Four splayed legs carry a drone when it lands under its parachute. Each leg is held at two heights on a plywood frame. This part is the lower hold, and one design must serve left and right, front and rear.

Datum: the leg's axis.

- The leg is a steel tube of 18 mm outside. It is pushed up through the hold from below and drawn out again for service.
- The frame's reinforced face lies 12.5 mm from the axis and parallel to it.
- M5 screws come through the frame. There is room for them only inboard of the leg, in line with the splay.
- On the side away from the frame, a 6 mm wooden prop bears on the part and is glued to it.
- The leg pushes sideways, along the frame, with up to 3.6 kN.
- Dirt, rain.
- 800 a year.

A dirty leg that is drawn out and pushed in again would soon wear plywood, so it stands in a metal block. I saw it from 6061-T6 bar, 25 mm deep, 48.5 mm long and 16 mm high, and then only drill, ream and tap.

The bore is reamed to 18.3 mm, which lets a dirty leg slide out. Its walls on the frame side and the prop side are 3.35 mm thick. Together they see 3,600/(2 × 3.35 × 16) = 34 MPa.

Two M5 threads lie 14.5 and 29 mm inboard of the leg, in line with the push, so the push does not turn the block on the frame's face. Each screw takes 1.8 kN in shear. The nearer thread leaves about 2.9 mm of metal to the bore.

The threads run right through the block. It can be turned over, and one part fits all four corners.

CAD program (CadQuery, mm):

```python
"""Lower strut eye: the leg's lower hold. It is drawn about the leg's axis, and then placed at the front left leg:
x forward from the drone's nose face, y to the left of its middle, z up from the floor."""

import cadquery as cq

SEAM_HEIGHT = 305  # above the floor
HEAVY_PLY = 12
FRONT_FRAME = (-304, HEAVY_PLY)
SKID_Y = 205
SKID_Z = -232
FRONT_SPLAY = 20
FRONT_EYES = (225, 303)
EYE_W, EYE_T, EYE_BORE, EYE_PITCH, EYE_EDGE = 25, 16, 18.3, 14.5, 7
YOKE_T = 3


def back(frame):
    return frame[0] - frame[1]


LOWER_EYE_SCREWS = (EYE_PITCH, 2 * EYE_PITCH)  # inboard of the strut's axis


def strut_eye(screws):
    """x toward the frame, y outboard, z along the strut."""
    length = EYE_W / 2 + screws[-1] + EYE_EDGE
    return (
        cq.Workplane("XY")
        .center(0, (EYE_W - length) / 2)
        .box(EYE_W, length, EYE_T)
        .faces(">Z")
        .workplane(origin=(0, 0, 0))
        .hole(EYE_BORE)
        .faces(">X")
        .workplane(origin=(0, 0, 0))
        .pushPoints([(-u, 0) for u in screws])
        .hole(5)
    )


STRUT_OFFSET = YOKE_T + EYE_W / 2
STRUT_X = back(FRONT_FRAME) - STRUT_OFFSET

result = (
    strut_eye(LOWER_EYE_SCREWS)
    .translate((0, 0, FRONT_EYES[0]))
    .rotate((0, 0, 0), (1, 0, 0), FRONT_SPLAY)
    .translate((STRUT_X, SKID_Y, SEAM_HEIGHT + SKID_Z))
)
```
